- Task: roll between a moving and a fixed rack, so that its axle moves half as far as the moving rack with twice the force. The axle drives a vacuum valve's gate.
- Racks: module 1.5, 20° pressure angle, 12 mm wide, nitrided steel. Their pitch lines lie 13.5 mm either side of the axle.
- Axle: a hardened 6 mm pin in a bought bush, 8 mm outside and 10 mm long, that sits in the gear.
- Side room: steel shims 12.2 mm apart.
- Motion: the axle travels 36 mm each way, within 1.5 s.
- Load: 440 N from each rack at 7 bar, so 880 N on the axle.
- The gear meshes on both sides at once and must not bind.
- PFPE grease, 150 °C bake, one million cycles between services.
- 800 a year, two in each valve.

The racks settle the pitch diameter: 2 x 13.5 = 27 mm, or 18 teeth of module 1.5. That is just above the 17 below which a 20° hob undercuts the roots.

- **Make:** 42CrMo4, turned and hobbed, then nitrided so that the teeth last a million cycles against hard racks. The bore is honed afterwards, to give the bush a true seat.
- **Width:** 12 mm uses the racks' full width and leaves 0.1 mm to each shim.
- **Strength:** with a form factor of 0.31, one tooth sees 440 / (12 x 1.5 x 0.31) = 79 MPa at its root, low for this steel.
- **Backlash:** the teeth are thinned by 0.1 mm, so small errors in the racks' spacing don't jam a gear that is held on both sides.
- **Bore:** 8 mm for the pressed bush, which carries 880 / (6 x 10) = 15 MPa. Between bore and tooth roots 7.6 mm of steel remains, so a plain disc without a hub will do.

The model, in FreeCAD:

```python
"""Gear."""

import math
import FreeCAD as App
import Part
from FreeCAD import Vector

SIDES = (1, -1)
MODULE, TEETH, PRESSURE_ANGLE, BACKLASH, FACE = 1.5, 18, 20, 0.1, 12
GEAR_R = MODULE * TEETH / 2
BOLT_D = 6
GEAR_BUSH = (BOLT_D, 8, 10)

base, root, tip = GEAR_R * math.cos(math.radians(PRESSURE_ANGLE)), GEAR_R - 1.25 * MODULE, GEAR_R + MODULE
root_fillet = 0.38 * MODULE

def polar(r, angle):
    return Vector(r * math.cos(angle), r * math.sin(angle), 0)

def flank(r, s):
    roll, at_pitch = math.acos(min(base / r, 1)), math.radians(PRESSURE_ANGLE)
    half = (math.pi * MODULE / 2 - BACKLASH) / (2 * GEAR_R) + math.tan(at_pitch) - at_pitch - math.tan(roll) + roll
    return polar(r, s * half)

# The root fillet touches the root circle at the angle foot and the radial line at the radius fillet_top
base_point = flank(base, 1)
base_angle = math.atan2(base_point.y, base_point.x)
fillet_angle = math.asin(root_fillet / (root + root_fillet))
foot = base_angle + fillet_angle
fillet_top = (root + root_fillet) * math.cos(fillet_angle)

def tooth_side(s):
    """Edges of one side of a tooth, from the root circle to the tip."""
    start, end = polar(root, s * foot), polar(fillet_top, s * base_angle)
    centre = polar(root + root_fillet, s * foot)
    middle = centre + (start + end - centre * 2).normalize() * root_fillet
    curve = Part.BSplineCurve()
    curve.interpolate([flank(base + (tip - base) * k / 5, s) for k in range(6)])
    return [
        Part.Arc(start, middle, end).toShape(),
        Part.LineSegment(end, flank(base, s)).toShape(),
        curve.toShape(),
    ]

# One tooth and the root arc that follows it, counterclockwise
left, right = [tooth_side(s) for s in SIDES]
tip_arc = Part.Arc(flank(tip, -1), Vector(tip, 0, 0), flank(tip, 1)).toShape()
pitch = 2 * math.pi / TEETH
root_arc = Part.Arc(polar(root, foot), polar(root, pitch / 2), polar(root, pitch - foot)).toShape()
tooth = right + [tip_arc] + left[::-1] + [root_arc]

edges = [e.rotated(Vector(0, 0, 0), Vector(0, 0, 1), i * 360 / TEETH) for i in range(TEETH) for e in tooth]
wheel = Part.Face(Part.Wire(edges))

gear = wheel.extrude(Vector(0, 0, FACE / 2)).fuse(wheel.extrude(Vector(0, 0, -FACE / 2))).removeSplitter()
gear = gear.cut(Part.makeCylinder(GEAR_BUSH[1] / 2, FACE, Vector(0, 0, -FACE / 2)))

result = gear
Part.show(result)
```
